While our tap-off box is pushed onto live busbar trunking, a gap at its front end would let a finger in. A sprung shield closes it: the trunking pushes it back as the box goes home.

Datum: outer face of the box's back, at mid-width; plus is toward the trunking, which seats at +4.2 mm. The shield must touch before the first contact does, 17.6 mm short of seated, and settle on trunking tilted by about 3°.

It slides in a track 3.7 mm deep, in front of a guide plate whose two prongs stand 162 mm apart. The track has two 8.6 mm bosses at x ±45, height -13.5; a 10 mm post at x 0, height -42; and keys 2.4 mm wide and 8 mm high at x ±30, height -11.5. Two springs, 5 mm outside and 4 mm inside, stand on a floor at -49.5, x ±36, and are 41 mm long at rest; along them the track is 5.3 mm deep. They push with about 4 N, rising to 15 N. The floor is open for 40 mm in the middle, down to -67.

4,000 a year, near live parts.

The shield has to guide itself, stop itself and seat its springs within 3.7 mm, so it is one moulding in clear flame-rated polycarbonate, which takes knocks well.

Its top edge stands 24 mm above the back at rest, 19.8 mm above the seat. It therefore meets the trunking 2.2 mm before the first contact. Slots 29.1 mm long on the 8.6 mm bosses allow 20.5 mm of travel and stop it both ways.

The same slots, with narrow 3 mm ones on the keys, hold it sideways. Below, a fork with a 13 mm gap runs on the 10 mm post. Its 1.5 mm of play a side, some 30 mm below the keys, gives the 3° of tilt.

The plate is 2 mm thick, with sixteen ribs 1.3 mm high on its rear face, so it slides on narrow lines with 0.4 mm of play in the track. Notches 5.6 mm wide take the springs, each centred on a 3 mm peg. At 159 mm wide it stays 1.5 mm inside each prong. A 3° tilt uses that up at the shoulders, but the prongs lie behind the track, so it can't catch on them.

CAD program (CadQuery, mm):

```python
"""Shield, at rest. The outer face of the box's back is at z = 99.5; +z points to the trunking, -y to the front."""

import cadquery as cq

PLATE = 2.5
COVER_Z0 = 48
COVER_Z1 = 93
COVER_FLOOR = 2
BOSS_X = 45
BOSS_Z = 86
BOSS_D = 8.6
LOW_BOSS_Z = 57.5
SHIELD_W, SHIELD_Z, SHOULDER_Z, KEY_X = 159, 123.5, 119, 30
SHIELD_Y, SHIELD_T, STROKE = -4, 2, 20.5
FORK_W, FORK_GAP = 34, 13  # the shield's fork runs on the low boss, with play to lie on a tilted trunking
SPRING_X = 36
SPRING_D = 5
SEAT_Z = 91
SPRING_Z = COVER_Z0 + COVER_FLOOR


def across(y):
    """Upright plane at y, with x and z as its axes; its normal points to the front."""
    return cq.Workplane("XZ", origin=(0, y, 0))


def pair(x, y=0):
    return [(-x, y), (x, y)]


def mirrored(half):
    return half + [(-x, z) for x, z in reversed(half)]


foot, half, tine = SPRING_Z + STROKE + 0.7, SHIELD_W / 2, LOW_BOSS_Z - 3
outline = mirrored([(FORK_GAP / 2, foot + 13), (FORK_GAP / 2, tine), (FORK_W / 2 - 3, tine), (FORK_W / 2, foot), (half, foot),
                    (half, SHOULDER_Z), (69.5, SHOULDER_Z), (67, SHIELD_Z), (10, SHIELD_Z), (6, SHIELD_Z - 2.4)])
shield = across(SHIELD_Y).polyline(outline).close().extrude(SHIELD_T).edges("|Y").fillet(1.2)

boss_slots = (
    across(SHIELD_Y)
    .pushPoints(pair(BOSS_X, BOSS_Z + STROKE / 2))
    .slot2D(STROKE + BOSS_D, BOSS_D + 0.4, 90)
    .extrude(SHIELD_T)
)
key_slots = (
    across(SHIELD_Y)
    .pushPoints(pair(KEY_X, COVER_Z1 + STROKE / 2 - 4.5))
    .rect(3, STROKE + 10)
    .extrude(SHIELD_T)
    .edges("|Y")
    .fillet(0.6)
)
shield = shield.cut(boss_slots).cut(key_slots)

# spring seats with their pegs
seats = across(SHIELD_Y).pushPoints(pair(SPRING_X, SEAT_Z - 15)).rect(SPRING_D + 0.6, 30).extrude(SHIELD_T)
pegs = across(SHIELD_Y).pushPoints(pair(SPRING_X, SEAT_Z - 2.5)).rect(3, 5).extrude(SHIELD_T)
shield = shield.cut(seats).union(pegs)

# ribs that slide on the guide plate
for x in (3.75 + 7.5 * i for i in range(10)):
    if abs(x - BOSS_X) > BOSS_D / 2:
        low = SEAT_Z + 1 if abs(x - SPRING_X) < 3 else foot + (14 if x < 5 else 1)
        ribs = (
            across(SHIELD_Y)
            .pushPoints(pair(x, (low + 97.5) / 2))
            .rect(1.2, 97.5 - low)
            .extrude(SHIELD_Y + PLATE + 0.2)
        )
        shield = shield.union(ribs)

# ejector marks
marks = (
    across(SHIELD_Y - SHIELD_T)
    .pushPoints([(x, 112.5) for x in (-76, -35, 0, 35, 76)])
    .circle(2.1)
    .extrude(-0.2)
)
shield = shield.cut(marks)

result = shield
```
